- Task: join two pallet bars at their ends and keep the seam between a fixed lid and a moving end cover closed.
- Datum: y from the shuttle's middle, z from the bars' underside when down. The bars rise 36 mm at most.
- Mounting: rib ends at y 412.5, x ±395.5, each with M3 threads at z -7 and -19.
- Lid: end face at y 411, x ±344, lower edge at z -1.
- End cover: edge at y 416, from z -5 to -3. It rises with the bars, but also sinks 35 mm while they stay down. Its side tabs begin at x ±421.
- Bars lie above, outboard of x ±346.
- A beam's face stands at y 400, and a sensor shelf slopes up outward, through z -43 at y 415.
- Wheels: at x ±252 and ±404.4 bearing housings stand on the beam. Their flanges, 70 mm wide, reach y 410 and up to z -38; their noses go on outward, up to z -42. Wheel rims of 120 mm diameter turn from y 416 outward, up to z -13. All these move with the end cover.
- Fingers and splinters may reach the seam; no edge may shear.
- 400 are needed each year.

Only 5 mm separates lid and end cover. A 2 mm sheet in the middle leaves 1.5 mm on each side, so nothing rubs and no finger fits.

The height follows from the two ends of travel. The top must overlap the lid's lower edge, so it stands at z 2 between x ±344; under the bars it drops to z -1. The bottom must stay below the end cover's edge when that has sunk to z -40, so it lies at z -41, 2 mm above the shelf and 1 mm above the noses of the bearing housings.

A strip 836 mm long and 43 mm high is limp. A 10 mm flange, folded inward over the middle 420 mm, stiffens it. It ends 7 mm short of the inner bearing housings. At full lift the flange is still below the lid's lip.

The four M3 holes are countersunk, because a raised head would close the 1.5 mm gap. The part is laser-cut DC01. Its edges are brushed, then powder coated.

The model, in FreeCAD:

```python
"""Skirt. Drawn where it sits at the end toward -y, with z = 144 at the underside of the lowered bars; a flange stiffens its middle."""

import FreeCAD as App
import Part
from FreeCAD import Vector

SHEET = 2
BEND_R = 2
EDGE_BREAK = 0.3  # on the cut edges, which are brushed
CLEAR = {3: 3.4, 4: 4.5, 5: 5.5, 6: 6.6, 8: 9, 10: 11, 14: 16}
SUNK_HEAD = 2.24  # ISO 10642, in diameters
WALL_TOP = 144
LID_X = 344
RIB_X = 395.5
RIB_END = 412.5
SKIRT_X, SKIRT_LOW, SKIRT_TOP, SKIRT_FLANGE, SKIRT_SCREW_ZS = 418, 103, 146, (210, 10), (125, 137)


def both(values):
    return [s * v for v in values for s in (-1, 1)]


def outline(points):
    """A face through the points."""
    return Part.Face(Part.makePolygon(points + points[:1]))


def edge_at(shape, point):
    """The edge whose middle is nearest to the point."""
    return min(shape.Edges, key=lambda e: e.CenterOfMass.distanceToPoint(point))


def drill(body, spots, normal, d, depth):
    """Holes from points on a face whose outward normal is given."""
    return body.cut([Part.makeCylinder(d / 2, depth, p, -normal) for p in spots])


def cone(body, spots, normal, mouth, d):
    """A 90 degree countersink or lead-in."""
    return body.cut([Part.makeCone(mouth / 2, d / 2, (mouth - d) / 2, p, -normal) for p in spots])


def countersink(body, spots, normal, d, depth):
    body = drill(body, spots, normal, CLEAR[d], depth)
    return cone(body, spots, normal, SUNK_HEAD * d, CLEAR[d])


NEAR = Vector(0, -1, 0)


def mirrored(half):
    return half + [(-x, z) for x, z in half[::-1]]


SKIRT_SCREWS = [Vector(x, -RIB_END - SHEET, z) for x in both([RIB_X]) for z in SKIRT_SCREW_ZS]
brushed = True

(reach, flange), face, bend = SKIRT_FLANGE, -RIB_END - SHEET, SKIRT_LOW + BEND_R + SHEET + 2
relief = [(reach, bend + 1), (reach, bend + 2), (reach + 3, bend + 2), (reach + 3, SKIRT_LOW)]

corners = mirrored([*relief, (SKIRT_X, SKIRT_LOW), (SKIRT_X, WALL_TOP - 1), (LID_X, WALL_TOP - 1), (LID_X, SKIRT_TOP)])
plate = outline([Vector(x, -RIB_END, z) for x, z in corners]).extrude(NEAR * SHEET)
plate = plate.makeFillet(2, [edge_at(plate, Vector(x, face + SHEET / 2, z)) for x in both([SKIRT_X]) for z in (SKIRT_LOW, WALL_TOP - 1)])

section = [
    (face, bend + 1),
    (face, SKIRT_LOW),
    (face + flange, SKIRT_LOW),
    (face + flange, SKIRT_LOW + SHEET),
    (face + SHEET, SKIRT_LOW + SHEET),
    (face + SHEET, bend + 1),
]
strip = outline([Vector(-reach, y, z) for y, z in section]).extrude(Vector(2 * reach, 0, 0))
strip = strip.makeFillet(BEND_R + SHEET, [edge_at(strip, Vector(0, face, SKIRT_LOW))])
strip = strip.makeFillet(BEND_R, [edge_at(strip, Vector(0, face + SHEET, SKIRT_LOW + SHEET))])

skirt = plate.fuse(strip).removeSplitter()
if brushed:
    # Breaks the cut edges round both faces, not those across the sheet or along the bend
    across = [e for e in skirt.Edges if abs(e.Length - SHEET) < 1e-3]
    along = [e for e in skirt.Edges if abs(e.Length - 2 * reach) < 1e-3 and e.CenterOfMass.y < face + flange - 1]
    rims = [e for e in skirt.Edges if not any(e.isSame(other) for other in across + along)]
    skirt = skirt.makeChamfer(EDGE_BREAK, rims)
skirt = countersink(skirt, SKIRT_SCREWS, NEAR, 3, SHEET)

result = skirt
Part.show(result)
```
